Background: in a fibre splicer, each tungsten electrode lies in an insulating holder. This cover clamps and shields it. The user lifts it off to change a worn electrode.

From the electrode's axis, with y outward from the arc and z up:

- The 2 mm shank lies in V-shaped lands at y = 10.5–12.3 and 14.4–16.2. Its cap, 4 mm across, fills y = 16.2–19.2.
- The holder's walls are 7.3 mm wide overall, from y = 10.5 to 23.7, with their top at z = 2. Its base plate is at z = −1.5.
- An M2 thread sits in a 5.4 mm boss at x = 8.7, y = 16.3, top at z = 1.2. A small heel rises to z = −1.3 at x = 12.2.
- One screw only.
- The electrode carries 2 kV against the case. The way over surfaces from electrode to screw must be 8 mm or more.
- A moving clamp reaches y = 11.5 where x exceeds 9.5. Another part passes at z = 7.5.
- 4,000 a year.

High voltage beside an arc calls for a flame-retardant insulator that keeps its shape, so the cover is moulded in PBT with 30% glass, in a flame-retardant V-0 grade; the ordinary grade burns.

It is a hood with a screw ear on one side. A small bar under the roof presses the shank between its two lands, so the electrode rests on three places and cannot rock. The ear's outer edge stands on the heel, and everything else clears the holder by 0.2 mm. The screw therefore pulls only on electrode and heel. By the lever, 3.5/12.2, or 29%, of its force reaches the electrode.

The skirt reaches 3.3 mm down outside the holder's walls. Inside the hood, a path to the screw must go over the wall, down, under the skirt and up the boss, about 11 mm in all. Out of the open front and over the roof it is about 10 mm.

The front is open for the electrode's tip. The ear starts at y = 12.3, clear of the moving clamp, and the roof is at z = 3.4, which leaves room for a screw head.

The model, in FreeCAD:

```python
"""Electrode cover. A hood whose skirt and roof make the way over surfaces from the electrode to the cover's screw about 10 long; the screw draws it on the electrode and on the holder's heel."""

import math

import FreeCAD as App
import Part
from FreeCAD import Vector

HOLDER_NUT, HOLDER_NOSE, HOLDER_PLATE, HOLDER_TOP, POCKET_END = (8.7, 16.3), 10.5, (-4, -1.5), 2, 22.2

HOOD_Z = (HOLDER_PLATE[1] + 0.2, HOLDER_TOP + 1.4)
INSERT_Z = 1.2

(low, top), (x, y) = HOOD_Z, HOLDER_NUT
ceiling = HOLDER_TOP + 0.2


def tapered(corners, bottom, height, angle):
    """Solid on a counterclockwise outline of (x, y, radius) corners, its walls leaning inwards by angle."""
    inset = height * math.tan(math.radians(angle))
    points = [Vector(px, py, bottom) for px, py, _ in corners]
    radii = [r for _, _, r in corners]

    def rise(along):
        return Vector(-along.y * inset, along.x * inset, height)

    walls = []
    for i, corner in enumerate(points):
        j = (i + 1) % len(points)
        before = (corner - points[i - 1]).normalize()
        after = (points[j] - corner).normalize()

        # rounded corner
        start = corner - before * radii[i]
        slope = Part.makeLine(start, start + rise(before))
        walls.append(slope.revolve(start + after * radii[i], before.cross(after), 90))

        # flat wall up to the next corner
        a = corner + after * radii[i]
        b = points[j] - after * radii[j]
        walls.append(Part.Face(Part.makePolygon([a, b, b + rise(after), a + rise(after), a])))

    caps = []
    for z in (bottom, bottom + height):
        rim = [e for w in walls for e in w.Edges if all(abs(v.Z - z) < 1e-6 for v in e.Vertexes)]
        caps.append(Part.Face(Part.Wire(rim)))

    return Part.makeSolid(Part.Shell(walls + caps))


hood = tapered(
    [
        (-5, HOLDER_NOSE, 0.5),
        (5, HOLDER_NOSE, 0.5),
        (5, y - 4, 0.5),
        (x + 4.1, y - 4, 1.5),
        (x + 4.1, y + 4, 1.5),
        (5, y + 4, 0.5),
        (5, 25.1, 1),
        (-5, 25.1, 1),
    ],
    low,
    top - low,
    1,
)

# the wedge narrows along its y, which is then turned up to z
room_start, room_end = HOLDER_NOSE - 2, POCKET_END + 1.7
inset = (ceiling - low) * math.tan(math.radians(0.6))
room = Part.makeWedge(
    -3.85, low, -room_end, -room_end + inset, -3.85 + inset,
    3.85, ceiling, -room_start, -room_start - inset, 3.85 - inset,
).rotated(Vector(0, 0, 0), Vector(1, 0, 0), 90)

# presses between the lands
land = Part.makeBox(3, 1.2, ceiling - 1, Vector(-1.5, 13.35 - 0.6, 1))

insert_seat = Part.makeCylinder(5.8 / 2, INSERT_Z + 0.2 - low, Vector(x, y, low))
screw = Part.makeCylinder(2.4 / 2, top - INSERT_Z, Vector(x, y, INSERT_Z))

result = hood.cut(room).fuse(land).cut(insert_seat).cut(screw).removeSplitter()
Part.show(result)
```
